- Needed: 50,000 a year, one for each lockable rack cover. It hooks the cover's right end into the chassis, seats it, and stores two keys for shipping.
- Datum: centre of the cover's front face; x right, y up, depth backwards.
- Ear: 1.2 mm steel, inner face at x = 221.5; slot 46 mm high, centred at y = −7, from depth 17 to 21.5. The cover swings about it.
- Seat: depth 28, x beyond 213.5. Drives fill the space inside that and may not be touched.
- Studs on the cover's back (depth 1.2), 5 mm diameter, ending at depth 10.9: (214.5, 11), (214.5, −25), (171, ±21). Screw collars of 7.5 mm seat on them.
- Keep clear: window x = 182 to 209.3, y within ±36.5 from x = 194.5 outwards, narrowing to ±30.4 at x = 182.
- Cover's edges: walls 7 mm deep round this end. The top flange leans out from y = 35 and is up to 12.2 mm deep. The bottom flange leans in, to y = −27.2 inside its edge; it is 16 mm deep up to x = 163 and falls to 7 mm at x = 171.
- Keys: 7.3 mm shank 10 mm long, with a lug that stands out 0.7 mm over its first 2.5 mm, 33 mm overall, bow 12 × 2 mm, both on a 14 mm ring; put in from behind.
- Pull at this end: 150 N.

Hook, seats and key clips all face the back or the end, so one PC-ABS V0 moulding, open to the back, can hold them.

The tab is 45 mm wide and 3.3 mm thick, and reaches x = 225.5. In the 4.5 mm slot it has room to swing. At 150 N, with the ear bearing 2.6 mm out, it sees 150 × 2.6 / 82 mm³ = 5 MPa.

The 2.8 mm floor ends flush with the studs, so the collars clamp steel and not plastic. Legs beside each stud stand on the cover. Two pads land at depth 28, with 2 mm bevels at the ear; the rim falls away from them over the drives.

Each key snaps into a clip with 1.2 mm arms and 0.3 mm barbs. Windows in the floor let the tool form the barbs without a slide. A rest on a tongue of the floor supports the bows. The floor is cut out round the cover's window.

CAD program (CadQuery, mm):

```python
"""End carrier, in its place on the cover: origin, X and Y as in the brief, but Z runs forward, so depth is -Z."""

from math import radians, tan
import cadquery as cq

HEIGHT = 87
SHEET = 1.2
FLARE = 26
RISE = tan(radians(FLARE))
WINDOW_IN = 182
WINDOW_KNEE = 194.5
WINDOW_OUT = 209.3
WINDOW_HALF = 36.5
KEY_D = 7.3
BOW_T = 2
KEY_EYE = 29
STANDOFF_L = 9.7
STANDOFF_HOLE, SCREW_ROOM, LEG_L = 5.8, 8.4, 7.2  # a leg on each side of a stud stands on the cover
WALL = 1.8
RIB = 1.5
FLOOR_T = 2.8
DRAFT = 0.5
ROOT_R = 0.5
FLOOR_BACK = -SHEET - STANDOFF_L
FLOOR = FLOOR_BACK + FLOOR_T
TRAY_END, TRAY_HALF, TRAY_FLARE_X, TRAY_IN, TRAY_WINDOW, LUG_REACH, RIM_GAP = 220.8, 41.4, 189.2, 171, 210.9, 0.8, 53
TAIL_LOW = -26.5  # passes the bottom flange
SEAT, LEAD_IN, PAD_X, PAD_Y, PAD_W = -28, 2, 214.5, 29.2, 3.4  # two pads land on the chassis; their bevels find the ear
RIM_BACK = SEAT + LEAD_IN
END_SCREW_X = 214.5
INNER_SCREW_Y = 21
CATCH = -17.2  # front face of the tab
TAB_Y, TAB_W, TAB_T, TAB_TIP = -7, 45, 3.3, 225.5  # fits the right ear's slot
CARRIER_SCREWS = [(END_SCREW_X, TAB_Y + 18), (END_SCREW_X, TAB_Y - 18), (TRAY_IN, INNER_SCREW_Y), (TRAY_IN, -INNER_SCREW_Y)]
CARRIER_LUGS = [(TAB_Y, TAB_W + 3)]
KEY_X, KEY_Y, KEY_PITCH, KEY_Z = 162, -2, 13, FLOOR_BACK - KEY_D / 2  # the keys clip in from the back
CARRIER_TAIL = [(TRAY_IN + 1.5, 31), (167, 31), (167, 11), (149, 11),
                (149, -15), (167, -15), (167, TAIL_LOW), (TRAY_IN + 1.5, TAIL_LOW)]
CLIP_X, CLIP_L, CLIP_ARM, CLIP_H, BARB = KEY_X - 5.7, 6, 1.2, 7, 0.3
BARB_Z = (BARB * (KEY_D - BARB)) ** 0.5
CLIPS = [(CLIP_X, KEY_Y + side * KEY_PITCH / 2) for side in (1, -1)]
REST_X, REST_W, TONGUE_W = KEY_X - KEY_EYE + 3, 22, 5  # a rest in front of the keys' bows, on a tongue of the floor


def level(z):
    """A workplane parallel to the floor."""
    return cq.Workplane("XY", origin=(0, 0, z))


def both_sides(upper):
    """An outline from its upper half, anticlockwise."""
    upper = upper if upper[0][0] > upper[-1][0] else upper[::-1]
    return upper + [(x, -y) for x, y in reversed(upper)]


def window(end, outer=WINDOW_OUT):
    """Corners of the left (end = -1) or right (end = 1) window."""
    neck = WINDOW_HALF - (WINDOW_KNEE - WINDOW_IN) * RISE
    return both_sides([(end * outer, WINDOW_HALF), (end * WINDOW_KNEE, WINDOW_HALF), (end * WINDOW_IN, neck)])


def rounded(corners, radius):
    return cq.Sketch().polygon(corners + corners[:1]).vertices().fillet(radius)


def tray_corners(end):
    neck = TRAY_HALF - (TRAY_FLARE_X - TRAY_IN) * RISE
    return both_sides([(end * TRAY_END, TRAY_HALF), (end * TRAY_FLARE_X, TRAY_HALF), (end * TRAY_IN, neck)])


def tray_outline(end):
    return rounded(tray_corners(end), 1)


def beside(screws):
    """Centres of the ribs above and below each screw."""
    return [(x, y + side * (SCREW_ROOM + RIB) / 2) for x, y in screws for side in (1, -1)]


def tray(end, opening, tail, lugs, screws, pad_end):
    """A floor on legs, and behind it a rim and two pads that stand above all else."""
    pad_mid = end * (PAD_X + TRAY_END) / 2
    pads = (
        level(FLOOR_BACK)
        .pushPoints([(pad_mid, side * (PAD_Y + pad_end) / 2) for side in (1, -1)])
        .rect(TRAY_END - PAD_X, pad_end - PAD_Y)
        .extrude(SEAT - FLOOR_BACK, taper=DRAFT)
    )

    # rim, with ribs beside the end screws
    rim_h = FLOOR_BACK - RIM_BACK
    thinning = rim_h * tan(radians(DRAFT))  # of each side of the rim, at its back
    inside = (
        level(RIM_BACK)
        .polyline(tray_corners(end)).close()
        .offset2D(thinning - WALL)
        .extrude(rim_h, taper=DRAFT)
    )
    gap = (
        level(RIM_BACK)
        .moveTo(end * TRAY_IN, 0)
        .rect(3 * WALL + 2 * thinning, RIM_GAP + 2 * thinning)
        .extrude(rim_h, taper=DRAFT)
    )
    ribs = (
        level(FLOOR_BACK)
        .pushPoints([(pad_mid, y) for _, y in beside(screws[:2]) if abs(y) < PAD_Y])
        .rect(TRAY_END - PAD_X, RIB)
        .extrude(-rim_h, taper=DRAFT)
    )
    rim = (
        level(FLOOR_BACK)
        .placeSketch(tray_outline(end))
        .extrude(-rim_h, taper=DRAFT)
        .cut(inside)
        .cut(gap)
        .union(ribs)
    )

    # from the side: the pads' bevels, and the rim falling away over the drives
    side_view = (
        cq.Workplane("XZ")
        .polyline([(end * x, z) for x, z in ((0, 0), (0, CATCH), (WINDOW_KNEE, CATCH), (PAD_X - 1, RIM_BACK), (PAD_X - 1, SEAT),
                                             (TRAY_END - LEAD_IN, SEAT), (TRAY_END + 1, RIM_BACK + 1), (TRAY_END + 1, 0))])
        .close()
        .extrude(HEIGHT, both=True)
    )

    floor = (
        level(FLOOR)
        .placeSketch(tray_outline(end))
        .extrude(-FLOOR_T)
        .union(level(FLOOR).placeSketch(rounded(tail, WALL / 2)).extrude(-FLOOR_T))
        .cut(level(FLOOR).placeSketch(opening).extrude(-FLOOR_T))
    )
    for y, width in lugs:
        floor = floor.union(
            level(FLOOR)
            .moveTo(end * TRAY_WINDOW, y)
            .rect(2 * LUG_REACH, width)
            .extrude(-FLOOR_T)
            .edges("|Z")
            .fillet(ROOT_R)
        )
    floor = floor.cut(level(FLOOR).pushPoints(screws).circle(STANDOFF_HOLE / 2).extrude(-FLOOR_T))

    legs = level(FLOOR).pushPoints(beside(screws)).rect(LEG_L, RIB).extrude(-SHEET - FLOOR, taper=DRAFT)

    return rim.union(pads).intersect(side_view).union(floor).union(legs)


carrier = tray(1, rounded(window(1, TRAY_WINDOW), WALL), CARRIER_TAIL, CARRIER_LUGS, CARRIER_SCREWS, PAD_Y + PAD_W)

# fixed tab; the rim in front of it is drafted forward
tab = (
    cq.Workplane("XZ", origin=(0, TAB_Y, 0))
    .polyline([(TRAY_END - 1, FLOOR), (TRAY_END - 1, CATCH - TAB_T), (TAB_TIP, CATCH - TAB_T), (TAB_TIP, CATCH),
               (TRAY_END + 0.1, CATCH), (TRAY_END, FLOOR)])
    .close()
    .extrude(TAB_W / 2, both=True)
    .edges("|Y and >X")
    .chamfer(0.6)
)

# tongue
tongue = (
    level(FLOOR)
    .moveTo(REST_X, KEY_Y)
    .rect(CLIP_X - CLIP_L - REST_X, TONGUE_W, centered=(False, True))
    .extrude(-FLOOR_T)
    .union(level(FLOOR).moveTo(REST_X, KEY_Y).rect(WALL, REST_W).extrude(-FLOOR_T))
)

# rest for the bows
rest = level(FLOOR_BACK).moveTo(REST_X, KEY_Y).rect(WALL, REST_W).extrude(-(KEY_D - BOW_T) / 2, taper=DRAFT)

# key clips
clips = level(FLOOR_BACK).pushPoints(CLIPS).rect(CLIP_L, KEY_D + 2 * CLIP_ARM).extrude(-CLIP_H, taper=DRAFT)

carrier = carrier.union(tab).union(tongue).union(rest).union(clips)

# their jaws, behind a window in the floor
bulge = BARB / 4
bulge_z = (bulge * (KEY_D - bulge)) ** 0.5
jaw = (
    cq.Workplane("YZ", origin=(CLIP_X, 0, KEY_Z))
    .moveTo(KEY_D / 2 + BARB, KEY_D / 2 - CLIP_H)
    .lineTo(KEY_D / 2 - BARB, -BARB_Z)
    .threePointArc((KEY_D / 2 - bulge, -bulge_z), (KEY_D / 2, 0))
    .lineTo(KEY_D / 2 + 0.1, KEY_D)
    .lineTo(-KEY_D / 2 - 0.1, KEY_D)
    .lineTo(-KEY_D / 2, 0)
    .threePointArc((bulge - KEY_D / 2, -bulge_z), (BARB - KEY_D / 2, -BARB_Z))
    .lineTo(-KEY_D / 2 - BARB, KEY_D / 2 - CLIP_H)
    .close()
    .extrude(CLIP_L / 2, both=True)
)
for _, y in CLIPS:
    carrier = carrier.cut(jaw.translate((0, y, 0)))

result = carrier
```
